This plate hangs two grippers, about 1.2 kg each with their parts, under a wrist that makes half a turn in a second. Origin: wrist axis, on the flange's face.

- Wrist flange: 40 mm across, spigot 10 x 4, M4 threads at x ±8, y ±12.5, hole for a 4 mm pin at x 15.
- Grippers: axes at y ±60, tops 58 (x) x 44. From each axis: M4 threads at x ±24.5, y ±16; 4 mm pins, 5 high, at (-24.5, -7) and (24.5, 7).
- Each gripper's M5 position switch, 27 long, comes in from the -x side and ends near the gripper's axis.
- Stop block: below the middle, M4 threads at x -22 and -11, y 0. It pushes up with 350 N.
- A 14 mm cable sleeve passes at x -82 and needs a tie.

Ten a year.

The switches set the thickness. Each lies inside the plate in an M5 thread from the edge; in 11 mm that leaves 3 mm above and below. Weight alone would need far less: 12 N at 60 mm is only 0.7 N m.

It is one piece of 6061 aluminium, milled from both faces, so wrist and grippers share one reference. The body is 58 x 164 mm, flush with the grippers. A tongue 24 wide reaches to x -70 and has an 8 mm hole for the sleeve's tie.

Each gripper's pins find a reamed hole and a slot that points at it, so a gripper can be changed without resetting. The switches' tips end in 8 mm holes on the gripper axes.

All screw heads are sunk; the stop block's lie partly under the wrist's flange. Beside the grippers' counterbores only 0.5 mm of edge remains; it carries nothing.

The part in OpenSCAD (millimetres):

```openscad
// Cross plate.

$fn = 96;
eps = 0.01;

PITCH = 0.8;        // M5
CLEAR = 4.5;        // M4
COUNTERBORE = 8;    // M4
SUNK = 5;
PIN_D = 4;
PIN_DEEP = 5.5;
SPIGOT_D = 10;
PIN_SLOT_RUN = 1;   // by this much a pin's slot is longer than the pin
PIN_SLOT_PLAY = 0.02;  // and by this much wider

SIDES = [-1, 1];
NEST_Y = 60;
CROSS_T = 11;
CROSS_HALF_Y = 82;
ARM_END_X = -70;
ARM_HALF_Y = 12;
CORNER_R = 2;
INNER_R = 6;
FLANGE_BOLTS = [for (x = SIDES, y = SIDES) [x * 8, y * 12.5, -6.5]];
FLANGE_PIN = [15, 0];
STOP_BLOCK_BOLTS = [for (x = [-22, -11]) [x, 0, -4.5]];
GRIP_HALF_X = 29;
GRIP_PINS = [for (s = SIDES) [s * 24.5, s * 7]];
TOP_BOLTS = [for (x = SIDES, y = SIDES) [x * 24.5, y * 16, 6.5 - CROSS_T]];

module outline() {
    offset(r = CORNER_R) offset(delta = -CORNER_R)
    offset(r = -INNER_R) offset(delta = INNER_R)
    union() {
        translate([-GRIP_HALF_X, -CROSS_HALF_Y])
            square([2 * GRIP_HALF_X, 2 * CROSS_HALF_Y]);
        translate([ARM_END_X, -ARM_HALF_Y])
            square([-ARM_END_X, 2 * ARM_HALF_Y]);
    }
}

// A round hole through the whole plate.
module through(d, at = [0, 0]) {
    translate([at.x, at.y, -CROSS_T - eps])
        cylinder(d = d, h = CROSS_T + 2 * eps);
}

// Clearance holes for a row of screws, with counterbores above or below their seats.
module clear(seats, up = true) {
    for (p = seats) {
        through(CLEAR, p);
        translate([p.x, p.y, up ? p.z : p.z - SUNK])
            cylinder(d = COUNTERBORE, h = SUNK);
    }
}

// Seats for two upright pins: the reamed hole sets the place, and the slot, which points at it, only the angle.
module hole_and_slot(d, first, second) {
    through(d, first);
    translate([second.x, second.y, 0])
        rotate(atan2(second.y - first.y, second.x - first.x))
            hull()
                for (s = SIDES)
                    through(d + PIN_SLOT_PLAY, [s * (PIN_SLOT_RUN - PIN_SLOT_PLAY) / 2, 0]);
}

difference() {
    translate([0, 0, -CROSS_T])
        linear_extrude(CROSS_T) outline();

    clear(FLANGE_BOLTS, up = false);
    through(SPIGOT_D);
    translate([FLANGE_PIN.x, FLANGE_PIN.y, -PIN_DEEP])
        cylinder(d = PIN_D, h = PIN_DEEP + eps);
    clear(STOP_BLOCK_BOLTS);
    through(8, [-58, 0]);  // for the tie of the cable loop

    for (s = SIDES) translate([0, s * NEST_Y, 0]) {
        translate([-GRIP_HALF_X - eps, 0, -CROSS_T / 2]) rotate([0, 90, 0]) {
            cylinder(d = 5, h = 10 + eps);
            cylinder(d = 5 - PITCH, h = GRIP_HALF_X + eps);
        }
        through(8);  // the switches' tips lie in these
        clear(TOP_BOLTS);
        hole_and_slot(PIN_D, GRIP_PINS[0], GRIP_PINS[1]);
    }
}
```
